Please draw the earth blade of a 16 A mains inlet. It is moulded into the inlet's nylon floor and connects the cord's earth to two wires inside.

Take the floor's front surface as datum, with heights towards the cord.

- The connector accepts a blade 6 x 2 mm. The recess is 21 mm deep.
- The live blades stand 15 mm high. Earth must touch at least 2.5 mm before them.
- The floor is 3 mm thick and must hold the blade against the cord's pull, 60 N at worst on this blade alone.
- Two 2.5 mm² copper wires, 1.8 mm bare, are soldered on behind. No solder joint may come closer than 6 mm to the floor's back.
- Room behind the datum: 20 mm.

Dry air, 0 to 40 °C, many matings. Quantity: 20,000 a year.

Earth has to lead, so the blade stands 18 mm high, 3 mm above the live ones and still 3 mm inside the recess. It is stamped from 2 mm brass C260 and tinned for contact and soldering.

The tip has 1 mm corner chamfers and two 20° bevels down to 0.8 mm, which guide it between the connector's springs.

In the middle of the floor, a notch of 1.2 mm radius cuts 0.7 mm into each edge. Nylon fills both. At 60 N they bear with 60 / (2 x 0.7 x 2) = 21 MPa. The neck left between them is 4.6 mm wide.

The tail runs 16 mm behind the datum. Its eye is a slot, 4.4 x 2.2 mm, so the two wires lie one behind the other. It begins 6.6 mm from the floor's back, which keeps the soldering heat away.

The part in FreeCAD (millimetres):

```python
"""Inlet earth blade."""

import math

import FreeCAD as App
import Part
from FreeCAD import Vector

EYE = 2.2
BLADE_W = 6
BLADE_T = 2
BLADE_L = 15
EARTH_LEAD = 3
INLET_FLOOR = 3
BLADE_TAIL = 16
BLADE_EYE = -11.8
POINT, TIP_LAND, TIP_ANGLE = 1, 0.8, 20
NECK_X, NECK_R = 3.5, 1.2  # notches that key a blade in the floor


def blade_blank(length):
    """Inlet blade, from the floor of the recess: pointed tip, a neck in the floor, an eye for two wires."""
    blank = Part.makeBox(
        BLADE_T, BLADE_W, length + BLADE_TAIL, Vector(-BLADE_T / 2, -BLADE_W / 2, -BLADE_TAIL)
    )
    across = [e for e in blank.Edges if e.BoundBox.XLength > BLADE_T / 2]
    blank = blank.makeChamfer(POINT, [e for e in across if e.CenterOfMass.z > length - 0.01])
    across = [e for e in blank.Edges if e.BoundBox.XLength > BLADE_T / 2]
    blank = blank.makeFillet(1, [e for e in across if e.CenterOfMass.z < -BLADE_TAIL + 0.01])

    necks = [
        Part.makeCylinder(NECK_R, 2 * BLADE_T, Vector(-BLADE_T, y, -INLET_FLOOR / 2), Vector(1, 0, 0))
        for y in (-NECK_X, NECK_X)
    ]

    r = EYE / 2
    x = -BLADE_T
    low, high = BLADE_EYE - r, BLADE_EYE + r
    outline = [
        Part.LineSegment(Vector(x, r, low), Vector(x, r, high)),
        Part.Arc(Vector(x, r, high), Vector(x, 0, high + r), Vector(x, -r, high)),
        Part.LineSegment(Vector(x, -r, high), Vector(x, -r, low)),
        Part.Arc(Vector(x, -r, low), Vector(x, 0, low - r), Vector(x, r, low)),
    ]
    eye = Part.Face(Part.Wire([c.toShape() for c in outline])).extrude(Vector(2 * BLADE_T, 0, 0))

    for neck in necks:
        blank = blank.cut(neck)
    return blank.cut(eye)


def lead_in(tip):
    """What one of the two bevels takes off a blade whose tip is at this height."""
    run_x = BLADE_T * math.sin(math.radians(TIP_ANGLE))
    run_z = -BLADE_T * math.cos(math.radians(TIP_ANGLE))
    start = Vector(TIP_LAND / 2, -BLADE_W, tip)
    profile = Part.makePolygon(
        [start, start + Vector(run_x, 0, run_z), Vector(BLADE_T, -BLADE_W, tip), start]
    )
    return Part.Face(profile).extrude(Vector(0, 2 * BLADE_W, 0))


lead = EARTH_LEAD

wedge = lead_in(BLADE_L + lead)
result = blade_blank(BLADE_L + lead).cut(wedge).cut(wedge.mirror(Vector(0, 0, 0), Vector(1, 0, 0)))
Part.show(result)
```
